Pallets are pushed into our palletizing cell along a rail that keeps the stack clear of the turning arm. We need that rail, 800 a year.

With y from the cabinet's front and z from the floor: a pallet slides in from the rear, towards -y, and comes to rest between y = -182 and 1,018. The rail touches the edge of its deck, at z = 105 to 140. Stacker forks pass beneath, up to z = 106. Nothing should stand above z = 170 or behind y = 1,400.

Four welded arms meet the rail's back within 26 mm of y = -110, 290, 690 and 1,120. A pallet may arrive 50 mm out of line towards the cell, and may lean on any point with 300 N. Expect hard scraping.

A flat bar with one bend guides and catches in one piece. It is laser-cut from 8 mm S235, 50 mm high, and bent once on the brake. Fitted from z = 110 to 160, it clears the forks and meets 30 mm of the pallet's edge.

The straight part runs from y = -186 to the bend at 1,237, longer than the pallet at rest. The last 130 mm turns in by 25°, so its tip stands 130 × sin 25° = 55 mm back and catches the 50 mm error.

The entry is the weak end, because it overhangs the last arm by up to 261 mm. There 300 N gives 78 Nm on 50 × 8² / 6 = 533 mm³, or 147 MPa, under the 235 of yield. Between arms, 430 mm apart at most, it is about 60 MPa.

The part in FreeCAD (millimetres):

```python
"""Guide rail."""

import math
import FreeCAD as App
import Part
from FreeCAD import Vector


class Sizes:
    """A group of named sizes."""

    def __init__(self, t, h, y, flare, flare_angle):
        self.t = t
        self.h = h
        self.y = y
        self.flare = flare
        self.flare_angle = flare_angle


GUIDE = Sizes(t=8, h=50, y=(-186, 1367), flare=130, flare_angle=25)


def polar(r, angle, z=0):
    return Vector(r * math.cos(math.radians(angle)), r * math.sin(math.radians(angle)), z)


def folded(points, t, radius=None):
    """Section of a sheet with one bend, t thick, whose middle runs through the three points; the inside radius is t unless given."""
    start, knee, end = points
    r = (radius or t) + t / 2
    along = (knee - start).normalize()
    away = (end - knee).normalize()
    inward = (away - along).normalize()
    half = along.getAngle(away) / 2
    centre = knee + inward * (r / math.cos(half))
    bend_start = knee - along * (r * math.tan(half))
    bend_end = knee + away * (r * math.tan(half))
    n1 = (bend_start - centre).normalize()
    n2 = (bend_end - centre).normalize()

    edges = []
    for d in (t / 2, -t / 2):
        a, b = start + n1 * d, bend_start + n1 * d
        c, e = bend_end + n2 * d, end + n2 * d
        edges += [
            Part.LineSegment(a, b).toShape(),
            Part.Arc(b, centre - inward * (r + d), c).toShape(),
            Part.LineSegment(c, e).toShape(),
        ]
    for p, n in ((start, n1), (end, n2)):
        edges.append(Part.LineSegment(p + n * (t / 2), p - n * (t / 2)).toShape())
    return Part.Face(Part.Wire(Part.sortEdges(edges)[0]))


def make_guide_rail():
    """Its working face is x = 0, and z = 0 is the middle of its height, 135 above the floor; the rear end turns in, to catch a pallet that comes askew."""
    g = GUIDE
    knee = Vector(-g.t / 2, g.y[1] - g.flare, -g.h / 2)
    start = Vector(knee.x, g.y[0], knee.z)
    section = folded([start, knee, knee + polar(g.flare, 90 + g.flare_angle)], g.t, 10)
    return section.extrude(Vector(0, 0, g.h))


result = make_guide_rail()
Part.show(result)
```
